Lower pivot of a spring balancer on a robot's shoulder. Measure from the face of the cast boss that carries it.

The boss has a 45 mm bore, 26 deep, and a 17.5 mm hole on the same axis through its floor, reached from behind. The balancer's eye is centred 55 out from the face and is 58 wide. It holds a needle bearing, 40 × 62 × 40, between two seals that run on 50 mm journals. A 2 mm bronze washer, 50 × 72, lies on each side of the eye, with 0.4 of end play in all. A cap outside the eye brings the outer seal's journal and must be clamped against the bearing's inner ring.

The spring pulls up to 16 kN square to the pin, and its direction swings with the arm, three shifts a day. We build 80 a year.

The pin is a cantilever under a load that comes and goes with every move. At the boss face the moment is 16 kN × 55 mm = 880 N m, which on 45 mm is 98 MPa. At the foot of the 40 mm seat it is 51 MPa. Hardened and tempered 42CrMo4 bears that repeatedly.

It is turned from bar, 99.5 long. The root is ground to 45.05 for a press fit in the bore. A 76 mm collar, 23.8 thick, sits on the boss and gives the inner washer its face. An M16 thread in the root lets a screw from behind draw that collar down, so the fit does not work loose.

Then come a 50 mm land for the inner seal, a 46 mm shoulder for the bearing's ring, and the seat, ground to 40.016 over 39.5 mm. An M12 thread in the outer end clamps the cap.

The seat is 0.5 shorter than the bearing's ring, which may be up to 0.12 narrower than its 40: on a seat of the full 40 the cap could land on the pin's end and leave the ring loose. The inner seal's lip must climb from 46 to 50 mm, and an edge broken by only 0.5 could cut it, so the outer end of the land has a lead of 30° to the axis, 3 long, down to 46.5. Under the collar, where the moment is greatest, no wheel can grind a sharp corner clean. A relief is turned there with a radius of 1, 0.3 deep into the root and 0.5 into the collar's face, so that the radius clears the sharp mouth of the bore and the collar still sits on the boss. It leaves 44.45 mm, on which the 98 MPa becomes 102, or about 260 at the notch, which the steel still bears.

CAD program (build123d, mm):

```python
"""Anchor pin. z runs outward along its axis, and the boss's face is at z = 56."""

import math
from collections import namedtuple
from functools import cache
from build123d import *

RIGHT = (1, 0, 0)
BACK = (0, 1, 0)
UP = (0, 0, 1)
DOWN = (0, 0, -1)
PITCH = {3: 0.5, 4: 0.7, 5: 0.8, 6: 1, 8: 1.25, 10: 1.5, 12: 1.75, 16: 2, 18: 1, 20: 2.5}
Holes = namedtuple("Holes", "spots way d depth screw thread seat reamed", defaults=(0, 0, None, False))


def tapped(spots, way, screw, length, through=False):
    return Holes(spots, way, round(screw - PITCH[screw], 1), length if through else length + 3 * PITCH[screw], screw, length)


def oblong(u0, u1, v0, v1, radius=0):
    return [(u0, v0, radius), (u1, v0, radius), (u1, v1, radius), (u0, v1, radius)]


SNUG = 0.016
LEAD_ANGLE = 20
RING_LEAD = 2.5
EYE_SEAL = (50, 62, 7)
CHEEK_OUT = 277
BALANCER_X = 388
EYE_WASHER = (EYE_SEAL[0], 72, 2)
EYE_WIDE = 58
EYE_PLAY = 0.4
EYE_SHOULDER = (EYE_WIDE + EYE_PLAY) / 2 + EYE_WASHER[2]
FLANGE_BOSS, ANCHOR_SEAT = 56, 45
ANCHOR_FLOOR = 30
ANCHOR_PIN = [(ANCHOR_FLOOR + 1, ANCHOR_SEAT + 0.05), (FLANGE_BOSS, 76), (BALANCER_X - CHEEK_OUT - EYE_SHOULDER, EYE_SEAL[0]), (BALANCER_X - CHEEK_OUT - 21, 46), (BALANCER_X - CHEEK_OUT - 20, 40 + SNUG), (BALANCER_X - CHEEK_OUT + 19.5, 0)], []  # its end stays 0.5 inside the bearing's ring, so that the cap clamps the ring
ANCHOR_THREAD = tapped([(0, 0, ANCHOR_PIN[0][0][0])], UP, 16, 30)  # a screw from behind draws the pin's collar onto its boss
RELIEF_R, RELIEF_IN, RELIEF_UP = 1, 0.3, 0.5  # relief under the collar: radius, depth into the root and into the collar's face
LAND_LEAD, LAND_ANGLE = 3, 30  # leads the inner seal's lip up onto its land: length, and angle to the axis


def on(origin, way, across=None):
    """The plane through origin that faces that way."""
    way = Vector(way)
    return Plane(origin, across or (BACK if abs(way.X) > 0.9 else RIGHT), way)


def rounded_path(points, closed=True):
    """Lines through (u, v) or (u, v, corner radius)."""
    corners = []
    for k, p in enumerate(points):
        here = Vector(*p[:2])
        if len(p) < 3 or not p[2]:
            corners.append((here, None, here))
            continue
        a, b = ((Vector(*q[:2]) - here).normalized() for q in (points[k - 1], points[(k + 1) % len(points)]))
        half = math.acos(a.dot(b)) / 2
        corners.append((here + a * (p[2] / math.tan(half)), here + (a + b).normalized() * (p[2] / math.sin(half) - p[2]), here + b * (p[2] / math.tan(half))))
    edges = []
    for k, (start, middle, end) in enumerate(corners):
        if middle is not None:
            edges.append(Edge.make_three_point_arc(start, middle, end))
        onward = corners[(k + 1) % len(corners)][0]
        if (closed or k < len(corners) - 1) and (onward - end).length > 1e-6:
            edges.append(Edge.make_line(end, onward))
    return edges


def outline(points, plane=Plane.XY):
    return plane * Face(Wire(rounded_path(points)))


def slab(sketch, plane, start, end, mode=Mode.ADD):
    """Extrudes a sketch, or an outline's points, between two heights over the plane."""
    face = plane.offset(start) * (sketch if isinstance(sketch, Face) else outline(sketch))
    return extrude(face, end - start, dir=plane.z_dir, mode=mode)


ALONG_X = Plane.YZ


def spun(points, plane=Plane.XY, mode=Mode.ADD):
    """Revolves (radius, height) points about the plane's normal."""
    return revolve(plane * outline(points, Plane.XZ), Axis(plane.origin, plane.z_dir), mode=mode)


def lead_rise(long):
    return long * math.tan(math.radians(LEAD_ANGLE))


def contour(steps, inside=False, lead=0.5, ramp=None):
    """(radius, z) along steps of (z, diameter from there on), with a lead-in on every edge that stands out; the step at z = ramp has the long one for a seal."""
    points, way = [], 1 if inside else -1
    broken = lambda step: step if step < 2 * lead else lead
    for k, ((z0, d), (z1, _)) in enumerate(zip(steps, steps[1:])):
        r = d / 2
        before = lead if k == 0 else broken(way * (steps[k - 1][1] - d) / 2)
        after = lead if k == len(steps) - 2 else broken(way * (steps[k + 1][1] - d) / 2)
        rise, long = (lead_rise(RING_LEAD), RING_LEAD) if z0 == ramp else (before, before)
        points += [(r + way * rise, z0), (r, z0 + long)] if d and before > 0 else [(r, z0)]
        points += [(r, z1 - after), (r + way * after, z1)] if d and after > 0 else [(r, z1)]
    return [p for k, p in enumerate(points) if k == 0 or math.dist(p, points[k - 1]) > 1e-6]


def turned(steps, ramp=None):
    """Revolves a lathe piece about z from its steps outside and inside."""
    outside, inside = steps
    hollow = contour(inside or [(outside[0][0], 0), (outside[-1][0], 0)], inside=True)
    return spun(contour(outside, ramp=ramp) + hollow[::-1])


def bore(*sets):
    """Drills, taps and counterbores sets of holes."""
    tools = []
    for holes in sets:
        r, wide = holes.d / 2, holes.screw / 2
        side = [(r, 0), (r, holes.depth), (0, holes.depth)]
        if holes.thread == holes.depth:
            side = [(wide, 0), (wide, holes.depth), (0, holes.depth)]
        elif holes.thread:
            side = [(wide, 0), (wide, holes.thread), (r, holes.thread), (r, holes.depth), (0, holes.depth + 0.6 * r)]
        if holes.seat:
            side = [(holes.seat[0] / 2, 0), (holes.seat[0] / 2, holes.seat[1]), (side[0][0], holes.seat[1]), *side[1:]]
        tool = Solid.revolve(outline([(0, 0), *side], Plane.XZ), 360, Axis.Z)
        tools += [tool.moved(on(spot, holes.way).location) for spot in holes.spots]
    if tools:
        add(tools, mode=Mode.SUBTRACT)


def lathe_piece(steps, *holes, keys=(), ramp=None):
    with BuildPart() as piece:
        turned(steps, ramp)
        bore(*holes)
        key_seats(keys)
    return piece.part


def key_outline(key, middle=0):
    return oblong(-key[0] / 2, key[0] / 2, middle - key[2] / 2, middle + key[2] / 2, key[0] / 2)


def key_seats(keys):
    for key, middle, floor in keys:
        slab(key_outline(key, middle), ALONG_X, floor, floor + key[1], Mode.SUBTRACT)


def end_thread(steps, top=True):
    """The M12 thread in a pin's end that holds its cap."""
    return tapped([(0, 0, steps[0][-1 if top else 0][0])], DOWN if top else UP, 12, 22)


@cache
def make_anchor_pin():
    root, face = ANCHOR_PIN[0][0][1] / 2 - RELIEF_IN, FLANGE_BOSS + RELIEF_UP
    land, end = EYE_SEAL[0] / 2, ANCHOR_PIN[0][3][0]
    with BuildPart() as pin:
        add(lathe_piece(ANCHOR_PIN, end_thread(ANCHOR_PIN), ANCHOR_THREAD))
        spun([(root, face - 2.5), (root + 1, face - 4.5), (root + 3, face - 1), (root + 2, face), (root, face, RELIEF_R)], mode=Mode.SUBTRACT)
        spun([(land, end - LAND_LEAD), (land + 1, end - LAND_LEAD), (land + 1, end), (land - LAND_LEAD * math.tan(math.radians(LAND_ANGLE)), end)], mode=Mode.SUBTRACT)
    return pin.part


result = make_anchor_pin()
```
